- This part clamps a ball bearing on the lower end of a pump's upright shaft, and lifts oil from a felt wick into that bearing. It spins with the shaft at 60,000 rpm.
- Heights are in mm from the pump's feet.
- Shaft: M6 x 1 thread from 15 to 21, then a chamfered 7.99 mm journal from 22.5 up to the bearing.
- Bearing: underside at 26.15; inner ring 8 mm bore, 11.5 mm outside.
- Wick: three felt fingers between 13 and 15, their tips 3.9 mm from the axis. They should be pressed back about 0.5 mm. They arrive from below with the oil cartridge.
- Room: a 16.5 mm bore from 20 to 26, and the cartridge's floor at 8.
- Magnets pull the shaft up with 30 N, or about 40 N when warm.
- With the cartridge off, a socket from beneath must undo it.
- Backing vacuum; 2,000 needed yearly.

Rotation can do the pumping if the outside is a cone that widens upward. This one grows from 8.4 to 11.5 mm across over 14.15 mm. At the wick, oil is driven up the slope with 6,283² x 0.0043 x sin 6.25° = 18,000 m/s², far above gravity. The wide end matches the bearing's inner ring, so the oil meets no step.

A thread alone would let the nut sit off centre. Its 5 g running 0.1 mm out would pull round with 0.005 x 0.0001 x 6,283² = 20 N. An 8.00 mm bore above the thread therefore centres it on the journal.

The hexagon is 7 mm across flats and 8.1 mm over its corners, so it stays inside the cone's narrow end, and its corners brush the felt fingers by only about 0.1 mm as they pass. It ends 1 mm above the cartridge's floor. The 5 mm tapping hole runs right through, so no air is trapped under the shaft's end.

The nut is turned from stainless 304, and the hexagon milled.

The model, in FreeCAD:

```python
"""Oil feed nut."""

import math

import FreeCAD as App
import Part
from FreeCAD import Vector

SHAFT_Z = 15
SHAFT_THREAD = 6
JOURNAL_Z = 22.5
SUPPORT_Z = 26
FLOAT = 0.15
BEARING, BEARING_Z = (4, 5.75, 9.5, 6), SUPPORT_Z + FLOAT  # 698: bore, inner ring, outside radii, width
CONE_R, CONE_Z, HEX_Z, HEX_AF = (4.2, BEARING[1]), 12, 9, 7

OIL_NUT_THREAD_Z, OIL_NUT_PILOT_Z = SHAFT_Z - 2, JOURNAL_Z - 2  # the pilot bore passes the end of the shaft's thread

cone = Part.makeCone(CONE_R[0], CONE_R[1], BEARING_Z - CONE_Z, Vector(0, 0, CONE_Z))

hex_r = HEX_AF / 2 / math.cos(math.radians(30))
corners = [
    Vector(hex_r * math.cos(math.radians(a)), hex_r * math.sin(math.radians(a)), HEX_Z)
    for a in range(0, 360, 60)
]
hexagon = Part.Face(Part.makePolygon(corners + corners[:1]))
nut = cone.fuse(hexagon.extrude(Vector(0, 0, CONE_Z - HEX_Z))).removeSplitter()

for radius, z in (
    (SHAFT_THREAD / 2 - 0.5, HEX_Z),
    (SHAFT_THREAD / 2, OIL_NUT_THREAD_Z),
    (BEARING[0], OIL_NUT_PILOT_Z),
):
    nut = nut.cut(Part.makeCylinder(radius, BEARING_Z - z, Vector(0, 0, z)))

result = nut
Part.show(result)
```
